- Bottom piece of the post that carries a sun tracker on a roof or concrete base.
- Datum: the post's axis.
- Below: four M10 studs on a 150 mm circle, at 45°, 135°, 225° and 315°. Nuts and 20 mm washers go on from above with an ordinary spanner.
- Above: a steel tube, 101.6 mm outside and 95.2 mm inside, stands centred on it and becomes one piece with it.
- Load: 320 N of weight and 120 N·m of overturning moment from wind, off-centre instruments and a careless push on the tracker's top.
- Outdoors for years, in rain and snow; water must not collect in the tube.
- 300 a year.

The foot has to pass the overturning moment from tube to studs without letting the tracker lean. S235 plate welds readily to the tube and can be galvanised with it afterwards.

A laser-cut disc of 180 mm leaves 5 mm outside the washers. Inside them, 14 mm remains to the tube for weld bead and spanner.

Along a diagonal, the 120 N·m pulls on one stud with 120,000 / 150 = 800 N. It stands 24 mm outside the tube, so over some 40 mm of width the 9.53 mm plate sees about 32 MPa.

The 60 mm hole in the middle lets zinc run in and out of the tube, and water drain later. Bolted down flat, the foot would have this hole shut by the roof or concrete, and water would stand in it. So a second M10 washer, 2 mm thick, goes on each stud under the foot, and the gap is left unsealed. The four holes are 11 mm, clearance for M10. Both rims get a 0.4 mm chamfer, since hands meet them.

CAD program (CadQuery, mm):

```python
"""Post foot."""

import cadquery as cq

CLEAR = {2: 2.2, 3: 3.4, 4: 4.5, 5: 5.5, 6: 6.6, 8: 9, 10: 11}
THICK_PLATE = 9.53
EDGE_BREAK = 0.4  # chamfer on the outlines of pieces that are too long or too heavy to be tumbled
POST_FOOT_D, POST_FOOT_PCD = 180, 150
PEDESTAL_BORE = 60

foot = (
    cq.Workplane("XY")
    .circle(POST_FOOT_D / 2)
    .extrude(THICK_PLATE)
    .faces("<Z or >Z")
    .edges()
    .chamfer(EDGE_BREAK)
)
foot = (
    foot.cut(cq.Workplane("XY").circle(PEDESTAL_BORE / 2).extrude(THICK_PLATE))
    .cut(
        cq.Workplane("XY")
        .polarArray(POST_FOOT_PCD / 2, 45, 360, 4)
        .circle(CLEAR[10] / 2)
        .extrude(THICK_PLATE)
    )
)

result = foot
```
